- Stands between a press housing and its gearbox, around the coupling that joins their shafts.
- Datum: press axis, on the housing's top plate; z up.
- Top plate: 290 square, 150 mm centring hole, eight M12 threads on a 256 circle.
- Gearbox: seat at z 220, 196 across. A 160 pilot reaches 65 down from it, and eight M8 screws come from above on a 178 circle.
- Coupling: 134 across, turning, from z 5 to 145. Its upper clamp screw, M16 with a 24 mm head, lies along y at x −44, z 123. It is put in and tightened from the back once the gearbox is on; the way in is closed afterwards.
- Load: 570 N m of reaction torque, and about 100 kg of gearbox, brake and motor on top.
- Yearly: 12. Indoors.

Both ends must share one axis, so this is a turned piece, from hollow C45 bar. A 149.85 mm pilot, 6 long, centres it below, and a 160 mm bore takes the gearbox above. Lower down the bore narrows to 138, which leaves 2 mm around the coupling.

The foot is 282 across, just inside the 290 plate, and 35 thick. The body is 233, so an 18 mm M12 head on the 256 circle clears it by 2.5 mm. At the top it tapers to 200 to meet the gearbox.

Eight milled flutes, 140 mm long and all but one 50 wide, take off about 5 kg and still leave 23 mm of wall to the bore. A shallow groove runs round the waist.

For the clamp screw a 25 mm hole passes the 24 mm head. It comes in through the rib between two flutes, where a faced M27 × 2 thread takes a standard screw plug. Between two 50 mm flutes the rib is too narrow for it: the thread would break 2.3 mm into the flute on its −x side, the one at 135° from the x axis. That flute is therefore only 34 mm wide, about its own middle, which leaves 3.3 mm of wall beside the thread.

The part in CadQuery (millimetres):

```python
"""Adapter."""

import cadquery as cq

EDGE = 1  # lead-in chamfer on every outer corner
CLEARANCE = {3: 3.4, 4: 4.5, 5: 5.5, 6: 6.6, 8: 9, 10: 11, 12: 13.5, 16: 17.5, 20: 22}

GRIND = 0.5  # off each face of the press's crown, the 80 plate that carries the housing
CROWN_T, CROWN_UNDER = 80 - 2 * GRIND, 2320
CROWN_TOP = CROWN_UNDER + CROWN_T
HOUSING_TOP = CROWN_TOP + 1000
TOP_PLATE_T = 45
PILOT_PLAY = 0.15
CENTRE_D = 150
COUPLING_D = 134
COUPLING_L = 140
COUPLING_Z = HOUSING_TOP + 50
COUPLING_SCREW_X = -44
COUPLING_SCREW_ZS = (22, COUPLING_L - 22)
ADAPTER_Z = HOUSING_TOP + TOP_PLATE_T
ADAPTER_FOOT_D, ADAPTER_FOOT, ADAPTER_D, ADAPTER_L, ADAPTER_PCD = 282, 35, 233, 220, 256
GEARBOX_D = 196
GEARBOX_PILOT = 160
GEARBOX_PCD = 178
FLUTES, FLUTE_W, FLUTE_L, FLUTE_R, FLUTE_FLOOR, FLUTE_Z = 8, 50, 140, 12, 103, 115
SLIM_FLUTE, SLIM_FLUTE_W = 3, 34  # the flute at 135 degrees leaves 3.3 of wall beside the screw plug's thread
SEAM_Z, SEAM_W, SEAM_DEEP = 105, 4.15, 2  # groove round the adapter's waist
FILL_D, PLUG_FACE_D = 27, 33  # DIN 908 screw plug
ACCESS_AT = (COUPLING_SCREW_X, 97, COUPLING_Z + COUPLING_SCREW_ZS[1] - ADAPTER_Z)  # plugged way to the coupling's upper clamp screw

START = -6
spigot_r = (CENTRE_D - PILOT_PLAY) / 2
foot_r = ADAPTER_FOOT_D / 2
bore_r = (COUPLING_D + 4) / 2
pilot_r = GEARBOX_PILOT / 2

outside = [
    (spigot_r - EDGE, START),
    (spigot_r, START + EDGE),
    (spigot_r, 0),
    (foot_r - EDGE, 0),
    (foot_r, EDGE),
    (foot_r, ADAPTER_FOOT - EDGE),
    (foot_r - EDGE, ADAPTER_FOOT),
    (ADAPTER_D / 2, ADAPTER_FOOT),
    (ADAPTER_D / 2, ADAPTER_L - 25),
    ((GEARBOX_D + 4) / 2, ADAPTER_L),
]
inside = [
    (bore_r + EDGE, START),
    (bore_r, START + EDGE),
    (bore_r, 40 - EDGE),
    (bore_r + EDGE, 40),
    (pilot_r, 40),
    (pilot_r, ADAPTER_L - EDGE),
    (pilot_r + EDGE, ADAPTER_L),
]
adapter = cq.Workplane("XZ").polyline(outside + inside[::-1]).close().revolve(360, (0, 0), (0, 1))

seam = (
    cq.Workplane("XZ")
    .center(ADAPTER_D / 2, SEAM_Z)
    .rect(2 * SEAM_DEEP, SEAM_W)
    .revolve(360, (-ADAPTER_D / 2, 0), (-ADAPTER_D / 2, 1))
)
adapter = adapter.cut(seam)

for k in range(FLUTES):
    flute = (
        cq.Workplane("YZ", origin=(FLUTE_FLOOR, 0, FLUTE_Z))
        .rect(SLIM_FLUTE_W if k == SLIM_FLUTE else FLUTE_W, FLUTE_L)
        .extrude(ADAPTER_D / 2 - FLUTE_FLOOR)
        .edges("|X")
        .fillet(FLUTE_R)
        .rotate((0, 0, 0), (0, 0, 1), k * 360 / FLUTES)
    )
    adapter = adapter.cut(flute)

foot_holes = (
    cq.Workplane("XY")
    .polarArray(ADAPTER_PCD / 2, 0, 360, 8)
    .circle(CLEARANCE[12] / 2)
    .extrude(ADAPTER_FOOT)
)
gearbox_holes = (
    cq.Workplane("XY", origin=(0, 0, ADAPTER_L))
    .polarArray(GEARBOX_PCD / 2, 0, 360, 8)
    .circle(8 / 2)
    .extrude(-18)
)
adapter = adapter.cut(foot_holes).cut(gearbox_holes)

access = cq.Workplane("XZ", origin=ACCESS_AT)
adapter = (
    adapter
    .cut(access.circle(PLUG_FACE_D / 2).extrude(-ADAPTER_D / 2))
    .cut(access.circle((FILL_D - 2) / 2).extrude(45))
    .cut(access.circle(FILL_D / 2).extrude(19))
)

result = adapter
```
